Half of a corner hinge on a folding garden collar, this piece ties a 195 mm high board to its neighbour and keeps stacked collars within 2 mm of line, catching one lowered 3 mm off. From the pin axis and the board's lower edge, the board starts 5.5 mm along, its outer face 21 mm out; 5 mm rivets stand at (37, 16), (23, 66), (23, 116) and (37, 166) mm, each needing a 12 mm flat, and the other half's knuckles hold the 4 mm pin at heights of 35.1–64.5, 95.4–124.7 and 155.7–185 mm. The collar below has steel 1.5 mm proud of its boards from 10 mm under their top edge, with a rivet tail 1 mm higher at 29 mm; the pin pulls 400 N along the board and 300 N across it, in damp soil, and 320,000 are needed yearly.

One pressing can do both jobs: hinge and guide. I choose 1.5 mm galvanised DX51D, cut and curled in a progressive die, then formed.

The strip lies on the board's outer face, so a board pushed outward bears on it and not on the rivet heads. A flange turns in to the pin. Unribbed, its bend would see 400 N × 21.75 mm ÷ 67.5 mm³ ≈ 129 MPa, close to the yield of soft coil, about 140 MPa, so five ribs 1.5 mm high run round it. They more than double its stiffness, to about 115 mm⁴, but their crests stand 2 mm from the neutral axis and see 8,700 N·mm × 2 mm ÷ 115 mm⁴ ≈ 151 MPa, so in soft coil they may yield slightly. With a plastic modulus of about 140 mm³, the whole bend gives way only at 140 mm³ × 140 MPa = 19,600 N·mm, over twice the load.

Three knuckles, 29.3 mm long with a 4.4 mm bore, fill the free heights with 0.8 mm gaps.

Below the board the strip becomes a tongue 34 mm long. It steps out 2.5 mm and leans out 5°. That gives 1.8 mm of play on the steel below, catches a collar 3.8 mm off, and clears the rivet tail by about 0.4 mm. A pressed channel stiffens the step.

CAD program (CadQuery, mm):

```python
"""Right leaf."""

from math import copysign, cos, radians, sin, sqrt, tan

import cadquery as cq

BOARD_T = 19
LEAF_HOLE = 5.5
HEAD_H = 1.5
HEAD_GAP = 1  # between facing heads when the collar is folded
PIN_D = 4
PIN_PLAY = 0.4
SHEET, BEND_R = 1.5, 1.8
LEAF_W, LEAF_BOTTOM, LEAF_CORNER = 45, 5, 5
GUSSET = 11  # over this width the flange slopes down from LEAF_BOTTOM to the tongue's root
RIVETS = [(37, 16), (23, 66), (23, 116), (37, 166)]  # x, z; each on a flat 12 across, for the setting tool
KNUCKLES, KNUCKLE_PITCH, KNUCKLE_GAP = 6, 30, 0.8
CURL = 290  # degrees round the pin
NOTCH = 4.5  # the flange stops this short of the pin, beside the other leaf's knuckles
RIB_H, RIB_R = 1.5, 6.5  # RIB_R is the radius of a rib's hollow side
RIB_SHORT, RIB_LONG = 12, 38  # where the ribs end on the strip
RIB_FADE = 7  # degrees at which they run into the flange, for draft
BOW_H, BOW_R, BOW_X, BOW_SAG = 1.1, 5, (9, 36), 5  # the two curved ribs
TONGUE_L, TONGUE_X, TONGUE_CORNER, TONGUE_ROOT = 34, 9, 10, 5
STEP, STEP_TOP, STEP_R = 2.5, 3, 6  # the tongue clears the leaf of the collar below
SPLAY = 5  # degrees: the tongue leads the collar in on that leaf's top edge, and stays clear of its rivet
CHANNEL_X, CHANNEL_W, CHANNEL_H = 23, 10, 2
CHANNEL_SPLAY = 3.5  # it gets shallower toward the tip, so that a folded collar stays thin
CHANNEL_TOP = 7  # it stiffens the step, and from here runs out into the strip, beside the lowest rivet's flat
SLOPE = 30  # of the step and the channel's walls
BLEND_R = 3  # where ribs and channel meet the sheet
FORM_MARGIN = 15  # the pressed form runs on past the leaf's outline
INNER = HEAD_H + HEAD_GAP / 2
OUTER = INNER + BOARD_T
BORE_R = (PIN_D + PIN_PLAY) / 2
FLANGE = BORE_R + SHEET  # its face toward the end grain
BOARD_END = FLANGE + BEND_R
LEAF_TOP = LEAF_BOTTOM + KNUCKLES * KNUCKLE_PITCH
KNUCKLE_L = (LEAF_TOP - LEAF_BOTTOM - (KNUCKLES - 1) * KNUCKLE_GAP) / KNUCKLES
RIB_Z = [LEAF_BOTTOM + n * KNUCKLE_PITCH for n in range(1, KNUCKLES)]
RUN = 1 / tan(radians(SLOPE))  # of a slope, for each millimetre that it rises
FORM_LOW, FORM_HIGH, FORM_FAR = -TONGUE_L - FORM_MARGIN, LEAF_TOP + FORM_MARGIN, LEAF_W + FORM_MARGIN
RIGHT, LEFT = 0, 1  # hands, seen from outside a corner; the left leaf has the top knuckle


def rounded(plane, points, radii):
    """An open line through the points, with a radius at each corner between its ends."""
    line = plane.moveTo(*points[0])
    for before, corner, after, radius in zip(points, points[1:], points[2:], radii):
        corner = cq.Vector(*corner)
        back = (cq.Vector(*before) - corner).normalized()
        ahead = (cq.Vector(*after) - corner).normalized()
        half = back.getAngle(ahead) / 2
        start = corner + back * (radius / tan(half))
        middle = corner + (back + ahead).normalized() * (radius / sin(half) - radius)
        stop = corner + ahead * (radius / tan(half))
        line = line.lineTo(start.x, start.y).threePointArc(middle, stop)
    return line.lineTo(*points[-1])


def blend(body, parts, radius):
    """Add parts to a body, and round the edges where they meet."""
    old = cq.Compound.makeCompound(body.edges().vals() + parts.edges().vals())

    def is_new(edge):
        middle = cq.Vertex.makeVertex(*edge.positionAt(0.5).toTuple())
        return edge.Center().z > -TONGUE_L and old.distance(middle) > 0.001

    return body.union(parts).edges().filter(is_new).fillet(radius)


def rib_form(end, skin):
    """A rib that starts on the strip, runs round the bend and fades into the flange."""
    centre = RIB_R - RIB_H - OUTER
    radius = RIB_R + skin
    back = BEND_R / 2 - OUTER
    half = sqrt(radius**2 - (back - centre) ** 2)
    middle, stop = [
        (BOARD_END - BEND_R * sin(radians(a)), BEND_R - OUTER - BEND_R * cos(radians(a)))
        for a in (45, 90 + RIB_FADE)
    ]
    path = (
        cq.Workplane("XY")
        .moveTo(end, -OUTER)
        .lineTo(BOARD_END, -OUTER)
        .threePointArc(middle, stop)
        .polarLine(BOARD_T, 90 - RIB_FADE)
        .wire()
    )
    return (
        cq.Workplane("YZ", origin=(end, 0, 0))
        .moveTo(back, -half)
        .threePointArc((centre - radius, 0), (back, half))
        .close()
        .sweep(path)
        .union(cq.Workplane("XY", origin=(end, centre, 0)).sphere(radius))
    )


def bow_form(start, end, skin):
    """A curved rib, from a short rib to the tip of a long one."""
    path = (
        cq.Workplane("XZ", origin=(0, BOW_R - BOW_H - OUTER, 0))
        .moveTo(BOW_X[0], start)
        .sagittaArc((BOW_X[1], end), copysign(BOW_SAG, end - start))
    )
    arc = path.val()
    section = cq.Plane(arc.startPoint(), (0, 1, 0), arc.tangentAt(0))
    return cq.Workplane(section).circle(BOW_R + skin).sweep(path)


def tongue_line(skin, splay):
    """Points (y, z) along one face: the top of the step, its foot, and the far end of the tongue."""
    mitre, lean = skin / cos(radians(SLOPE - splay) / 2), radians(SLOPE + splay) / 2
    y, z = -OUTER - STEP - mitre * cos(lean), STEP_TOP - STEP * RUN + mitre * sin(lean)
    return (-OUTER - skin, STEP_TOP + skin * tan(radians(SLOPE / 2))), (y, z), (y - (z - FORM_LOW) * tan(radians(splay)), FORM_LOW)


def channel_form(skin):
    """The channel that runs up the tongue, through the step, and dives into the strip."""
    crest, back = CHANNEL_W / 2 + skin * tan(radians(SLOPE / 2)), SHEET
    root = crest + (CHANNEL_H + skin + back) * RUN
    top, foot, end = tongue_line(0, CHANNEL_SPLAY)
    path = rounded(
        cq.Workplane("YZ", origin=(CHANNEL_X, 0, 0)),
        [end, foot, top, (-OUTER, CHANNEL_TOP), (FORM_MARGIN - OUTER, CHANNEL_TOP + FORM_MARGIN * RUN)],
        [STEP_R] * 3,
    ).wire()
    section = rounded(
        cq.Workplane("XY", origin=(CHANNEL_X, end[0], FORM_LOW)),
        [(-root, back), (-crest, -CHANNEL_H - skin), (crest, -CHANNEL_H - skin), (root, back)],
        [BLEND_R + skin] * 2,
    ).close()
    return section.sweep(path)


def leaf_form(skin):
    """Strip, flange and tongue with their ribs: all that lies behind one face of the leaf."""
    flange, (top, foot, end) = FLANGE - skin, tongue_line(skin, SPLAY)
    ribs = cq.Workplane("XY")
    for n, z in enumerate(RIB_Z):
        ribs.add(rib_form(RIB_SHORT if n % 2 else RIB_LONG, skin).translate((0, 0, z)))
    ribs.add(bow_form(RIB_Z[1], RIB_Z[0], skin))
    ribs.add(bow_form(RIB_Z[-2], RIB_Z[-1], skin))
    side = rounded(
        cq.Workplane("YZ", origin=(flange, 0, 0)),
        [(top[0], FORM_HIGH), top, foot, end],
        [STEP_R - skin, STEP_R + skin],
    )
    form = (
        side.lineTo(FORM_FAR, FORM_LOW)
        .lineTo(FORM_FAR, FORM_HIGH)
        .close()
        .extrude(FORM_FAR - flange)
        .edges("<X")
        .filter(lambda edge: edge.Center().y < 0)
        .fillet(BEND_R + skin)
    )
    form = blend(form, ribs, BLEND_R - skin)
    return blend(form, channel_form(skin), BLEND_R - skin)


def knuckle_places(hand):
    """Lower edge of each knuckle of a leaf."""
    return [LEAF_BOTTOM + n * (KNUCKLE_L + KNUCKLE_GAP) for n in range(hand, KNUCKLES, 2)]


def on_curl(radius, angle):
    """Point at an angle round the pin."""
    return radius * cos(radians(angle)), radius * sin(radians(angle))


hand = RIGHT

outer, hollow = leaf_form(SHEET), leaf_form(0)

# Outline and rivet holes, cut out of the pressed sheet
outline = rounded(
    cq.Workplane("XZ", origin=(0, -NOTCH, 0)),
    [(0, 0), (TONGUE_X, 0), (TONGUE_X, -TONGUE_L), (LEAF_W, -TONGUE_L), (LEAF_W, LEAF_TOP), (0, LEAF_TOP)],
    [TONGUE_ROOT, TONGUE_CORNER, TONGUE_CORNER, LEAF_CORNER],
).close()
leaf = (
    outline.pushPoints(RIVETS)
    .circle(LEAF_HOLE / 2)
    .extrude(OUTER + FORM_MARGIN)
    .intersect(outer)
    .cut(hollow)
)

# Sloping lower edge of the flange
leaf = leaf.cut(
    cq.Workplane("YZ")
    .polyline([(-NOTCH - GUSSET, 0), (-NOTCH, 0), (-NOTCH, LEAF_BOTTOM)])
    .close()
    .extrude(BOARD_END)
)

# Knuckles
knuckle = (
    cq.Workplane("XY")
    .moveTo(FLANGE, -NOTCH)
    .lineTo(FLANGE, 0)
    .threePointArc(on_curl(FLANGE, CURL / 2), on_curl(FLANGE, CURL))
    .lineTo(*on_curl(BORE_R, CURL))
    .threePointArc(on_curl(BORE_R, CURL / 2), (BORE_R, 0))
    .lineTo(BORE_R, -NOTCH)
    .close()
    .extrude(KNUCKLE_L)
)
for z in knuckle_places(hand):
    leaf = leaf.union(knuckle.translate((0, 0, z)))

if hand == LEFT:
    leaf = leaf.mirror("YZ")

result = leaf
```
